A robot's frame carries seven brake-release buttons under a rubber boot. Leaning on them, or knocking them with a hose, must not press one, yet a fingertip must reach each.

The boot is a 1.5 mm sheet, 48 x 150 mm with fully round ends. From its middle, the seven domes stand 16 mm apart along the long axis, from -48 to +48. Each is about 13 mm across at the sheet and rises 3.3 mm above it. The cover under the boot has two M3 threads at ±66 mm on the same axis. Your part must also hold the boot's rim down against dust and oil mist. It is in plain view on a painted machine, of which 1,000 are made a year.

A flat plate can do both jobs: its thickness shields the domes and its rim clamps the boot. I make it of 5 mm steel, so the domes end 1.7 mm below its outer face and a flat object across it touches none of them.

A round one needs more than depth. Into a single 30 mm window round all seven domes, an elbow or a sharply bent hose of 25 mm radius dips 25 - √(25² - 15²) = 5 mm, 3.3 mm past their tops, and can release a brake. So each dome has a drilled hole of its own, of 14 mm. The same elbow dips only 25 - √(25² - 7²) = 1 mm into it, the 2 mm webs between the holes carry a thinner hose, and a fingertip of 8 mm radius still dips 4 mm.

The outline repeats the boot's, 48 x 150 mm. The seven holes leave about 0.5 mm round each dome, and a rim 17 mm wide along the sides and 20 mm at the ends, where two M3 screws go through 3.4 mm holes. These screws stand 132 mm apart, too far to press the rubber halfway between them. To squeeze it by 0.15 mm takes about 0.4 MPa, or 15 N on each millimetre of the plate's length, and between these two screws alone that would bow the plate, with 34 mm of steel beside the holes, by about 0.8 mm. So the plate has two more 3.4 mm holes halfway along, 17 mm to either side of the middle. Over half the span the bow falls to about 0.05 mm. To match them, I ask the boot's designer for two more 3.4 mm holes, and the cover's designer for two more M3 threads.

The plate is laser cut, its holes are drilled, and it is painted to match the frame. It needs no bends and no tool of its own.

The part in OpenSCAD (millimetres):

```openscad
// Button guard.

$fn = 96;
eps = 0.01;

CLEARANCE = 3.4;  // M3

GUARD_T = 5;
GUARD = [48, 150];  // its ends are full rounds
GUARD_SCREWS = [[0, -66], [0, 66], [-17, 0], [17, 0]];
BUTTONS = [for (k = [0:6]) [0, 48 - 16 * k]];
BUTTON_HOLE = 14;  // a hole round each dome lets a fingertip in, but no elbow

module outline() {
    r = GUARD.x / 2;
    hull()
        for (y = [-1, 1] * (GUARD.y / 2 - r))
            translate([0, y]) circle(r);
}

module holes(spots, d) {
    for (spot = spots)
        translate([spot.x, spot.y, -eps])
            cylinder(d = d, h = GUARD_T + 2 * eps);
}

difference() {
    linear_extrude(GUARD_T) outline();
    holes(GUARD_SCREWS, CLEARANCE);
    holes(BUTTONS, BUTTON_HOLE);
}
```
